Starboard side plate of an outboard's transom bracket. Datum: the tilt axis; forward and up are positive.

- Five cross members with 12 mm spigots tie it to a port plate: at (0, 0), (-18, -83), (33, -14.9), (98, -22) and (-18, -152) mm.
- It hooks over a transom whose pads have faces at -7.9 and +82.9 mm and whose top is at -55 mm. An M10 clamp screw with a 7 mm pad presses from the front, at -90 mm.
- On its inner side it guides a curved rack, 30 mm wide and 7.94 mm thick, on a 1.5 mm friction washer, at 108 mm radius. The rack's lower end is centred 22 degrees aft of straight down.
- Springs clamp the rack through the plate with 4.6 kN by a 12 mm stud, which sits 34.5 degrees aft of straight down. After a strike, the rack slides up by as much as 62 degrees at 3.2 kN.
- Salt water. 60 a year.

The plate has to guide a sliding rack and hold five spigots in line, so I mill it from 15.9 mm 6061 plate and anodise it. At 60 a year that needs no casting pattern.

The rack's groove is 30.5 mm wide and 9.44 mm deep, which is the rack plus its washer. That leaves 6.4 mm of plate for the springs to clamp. The groove runs out through the top edge, so a rack that slips upward has somewhere to go. A 12.4 mm slot along the same arc passes the stud; its upper end, at 97 degrees, ends the slip after 62 degrees.

The hook's throat is 102 mm wide, which leaves 11 mm between the front pad and the jaw for the screw's swivel pad. Its roof clears the transom's top by 1.5 mm. The jaw gives the M10 screw 23 mm of thread.

Five pockets, 4.5 mm deep on both faces, save weight and leave a 6.9 mm web between ribs.

The part in build123d (millimetres):

```python
"""Rack plate."""

import math
from build123d import *

DECK = 700
PIVOT_Z = 755
PAD_T = 7.94
BOLT_LOW = 603
PLATE_T = 15.875
PLATE_POCKET = 4.5
THROAT, JAW_IN, JAW_OUT, CLAMP_V = DECK - PIVOT_Z + 1.5, 94, 117, -90  # the throat clears the transom's top, so that the bolts through the transom meet the lowest cross member
PLATE_OUTLINE = [(-PAD_T, THROAT, 8), (JAW_IN, THROAT, 8), (JAW_IN, -104, 4), (JAW_OUT, -104, 8), (JAW_OUT, -16, 35), (75, 22, 80), (0, 32, 100), (-128, 29, 12), (-128, -52, 80), (-34, -165, 14), (-PAD_T, -165, 3)]
PLATE_POCKETS = [[(48, -46), (82, -46), (82, 2), (68, 13), (48, 16)], [(-16, 22), (-88, 20), (-86, -25), (-16, -5)], [(-14, -15), (-83, -34), (-57, -69), (-34, -69)], [(-15, -125), (-51, -122), (-38, -138), (-15, -138)], [(-6, -46), (39, -46), (39, -30), (-6, -19)]]
POCKET_R = 5
PIN_D = 15.875
SPIGOT_D = 12
TILT = 75
TRIM_STEP = 12.5
TRIM_R = 108
TRIM_FIRST = 22
TRIM_SLOT = 12.4
TRIM_ARC = [tuple(Vector(0, -TRIM_R).rotate(Axis.Z, -TRIM_FIRST - k * TRIM_STEP))[:2] for k in range(round(TILT / TRIM_STEP) + 1)]
RACK_W, RACK_T, RACK_PLAY, RACK_EXIT, LINING_T = 30, 7.94, 0.5, 120, 1.5
HORN, HORN_REACH, LOW_STOP = 15, 28, (-18, -83)
HIGH_STOP = Vector(HORN + PIN_D / 2, HORN_REACH).rotate(Axis.Z, -TILT)
CROSS_PINS = [(0, 0), LOW_STOP, (HIGH_STOP.X, HIGH_STOP.Y), (98, -22)]
FOOT_BAR = (-18, BOLT_LOW - PIVOT_Z)
CLAMP_D = 10


def line_through(rows, close=False):
    """A wire of straights through rows (u, v, corner radius)."""
    points, edges, count = [Vector(r[0], r[1]) for r in rows], [], len(rows)
    corners = []
    for k, (p, row) in enumerate(zip(points, rows)):
        radius = row[2] if len(row) > 2 and (close or 0 < k < count - 1) else 0
        if not radius:
            corners.append((p, None, p))
            continue
        a, b = (points[k - 1] - p).normalized(), (points[(k + 1) % count] - p).normalized()
        half = math.radians(a.get_angle(b)) / 2
        corners.append((p + a * radius / math.tan(half), p + (a + b).normalized() * radius * (1 / math.sin(half) - 1), p + b * radius / math.tan(half)))
    for k, (start, middle, end) in enumerate(corners):
        if middle is not None:
            edges.append(Edge.make_three_point_arc(start, middle, end))
        if (close or k < count - 1) and (corners[(k + 1) % count][0] - end).length > 1e-6:
            edges.append(Edge.make_line(end, corners[(k + 1) % count][0]))
    return Wire(edges)


def outline(rows, grow=0):
    """The face inside rows (u, v, corner radius), grown all round by grow."""
    area = sum(a[0] * b[1] - b[0] * a[1] for a, b in zip(rows, rows[1:] + rows[:1]))
    rows = rows if area > 0 else rows[::-1]
    moved = []
    for before, row, after in zip(rows[-1:] + rows[:-1], rows, rows[1:] + rows[:1]):
        a, b = (Vector(row[:2]) - Vector(before[:2])).normalized(), (Vector(after[:2]) - Vector(row[:2])).normalized()
        p = Vector(row[:2]) + Vector(a.Y + b.Y, -a.X - b.X) * (grow / (1 + a.dot(b)))
        radius = row[2] if len(row) > 2 else 0
        moved.append((p.X, p.Y, radius and radius + math.copysign(1, a.cross(b).Z) * grow))
    return Face(line_through(moved, close=True))


def polar(radius, angle):
    return radius * math.cos(math.radians(angle)), radius * math.sin(math.radians(angle))


def slab(rows, low, high, mode=Mode.ADD):
    extrude(Plane.XY.offset(low) * outline(rows), high - low, dir=(0, 0, 1), mode=mode)


def boss(at, along, d, length, mode=Mode.ADD):
    add(Solid.make_cylinder(d / 2, length, Plane(at, z_dir=along)), mode=mode)


def hole(at, along, d, depth):
    boss(at, along, d, depth, Mode.SUBTRACT)


X = Vector(1, 0, 0)
Z = Vector(0, 0, 1)
RIB_POCKETS = [[(u, v, POCKET_R) for u, v in rows] for rows in PLATE_POCKETS]
RACK_SEAT, RACK_WAY_END = RACK_T + LINING_T, polar(TRIM_R, 270 - RACK_EXIT)


def trim_band(width, end=TRIM_ARC[-1]):
    """A round-ended band along the rack's arc, from the rack's lower end up."""
    with BuildSketch(mode=Mode.PRIVATE) as band:
        SlotArc(Edge.make_three_point_arc(*TRIM_ARC[:2], end), width)
    return band.face()


def make_bracket_plate():
    with BuildPart() as part:
        slab(PLATE_OUTLINE, 0, PLATE_T)
        for pocket in RIB_POCKETS:
            slab(pocket, 0, PLATE_POCKET, Mode.SUBTRACT)
            slab(pocket, PLATE_T - PLATE_POCKET, PLATE_T, Mode.SUBTRACT)
        for at in [*CROSS_PINS, FOOT_BAR]:
            hole(at, Z, SPIGOT_D, PLATE_T)
        extrude(trim_band(TRIM_SLOT), PLATE_T, dir=Z, mode=Mode.SUBTRACT)
        hole((JAW_IN, CLAMP_V, PLATE_T / 2), X, CLAMP_D, JAW_OUT - JAW_IN)
    return part.part


with BuildPart() as part:
    add(make_bracket_plate())
    extrude(trim_band(RACK_W + RACK_PLAY, RACK_WAY_END), RACK_SEAT, dir=Z, mode=Mode.SUBTRACT)

result = part.part
```
